A vacuum pump is driven by a built-in motor with an eight-pole magnet rotor. The motor's fixed iron core carries the three-phase winding.

- Datum: a shoulder in the aluminium housing, on the shaft axis; distances run rearward from it.
- Housing bore: 125 mm. The core must slide out by hand when bearings are changed.
- Shoulder: about 2.5 mm wide. From behind, an O-ring on a 60.5 mm radius presses the core's rear face at 40 mm.
- An M6 set screw enters from below at 30 mm, its tip 61 mm from the axis.
- Rotor: 68.8 mm across, 0 to 40 mm, turning at 1,800 rpm.
- Torque: 3.5 N·m when the pump starts against atmosphere.
- Winding: 0.8 mm enamelled wire over 0.25 mm slot liners.
- Fan-cooled through the housing, in air at 5–40 °C.
- Volume: 4,000 a year.

Eight poles at 1,800 rpm reverse the field at 1,800 / 60 × 4 = 120 Hz. Solid iron would heat up with eddy currents, so the core is a stack of 80 stamped sheets, 0.5 mm thick, interlocked to 40 mm to match the rotor.

Its 70 mm bore leaves a 0.6 mm air gap. Twelve teeth give four to each phase. Each is 9 mm wide and collects the flux of π × 70 / 12 = 18.3 mm of bore, so the field in it is about twice that in the gap. The ring behind the slots is at least 7 mm thick, which is ample because a tooth's flux divides to both sides. The slot mouths are 2.5 mm wide, so 0.8 mm wire passes easily.

The outside is 0.06 mm smaller than the housing's bore. That lets the core slide out, but friction can't be trusted to hold it. The set screw therefore sits in a notch 6.4 mm wide and takes the torque, only 3.5 / 0.061 = 57 N.

The part in build123d (millimetres):

```python
"""Stator core."""

from math import cos, radians, tan
from build123d import *

STACK_L = 40
STATOR_R = 62.5
GAP_R = 35
SLOTS = 12
SLOT_R = (37.5, 54)
TOOTH_W = 9
SLOT_MOUTH = 2.5
STATOR_PLAY = 0.06
NOTCH = (6.4, 1.5)


def slot_half(r, inset=0):
    """Half the room between two teeth."""
    return r * tan(radians(180 / SLOTS)) - (TOOTH_W / 2 + inset) / cos(radians(180 / SLOTS))


def stator_slot(start, inset=0, corner=0):
    with BuildSketch() as slot:
        Polygon(*[(r, side * slot_half(r, inset)) for r, side in ((start, -1), (SLOT_R[1] - inset, -1), (SLOT_R[1] - inset, 1), (start, 1))], align=None)
        if corner:
            fillet(slot.vertices(), corner)
    return slot.sketch


with BuildPart() as core:
    with BuildSketch():
        Circle(STATOR_R - STATOR_PLAY / 2)
        Circle(GAP_R, mode=Mode.SUBTRACT)
        with PolarLocations(0, SLOTS):
            add(stator_slot(SLOT_R[0]), mode=Mode.SUBTRACT)
        with PolarLocations(36, SLOTS):
            Rectangle(4, SLOT_MOUTH, mode=Mode.SUBTRACT)
        with Locations((0, -STATOR_R)):
            Rectangle(NOTCH[0], 2 * NOTCH[1], mode=Mode.SUBTRACT)
    extrude(amount=STACK_L)

result = core.part
```
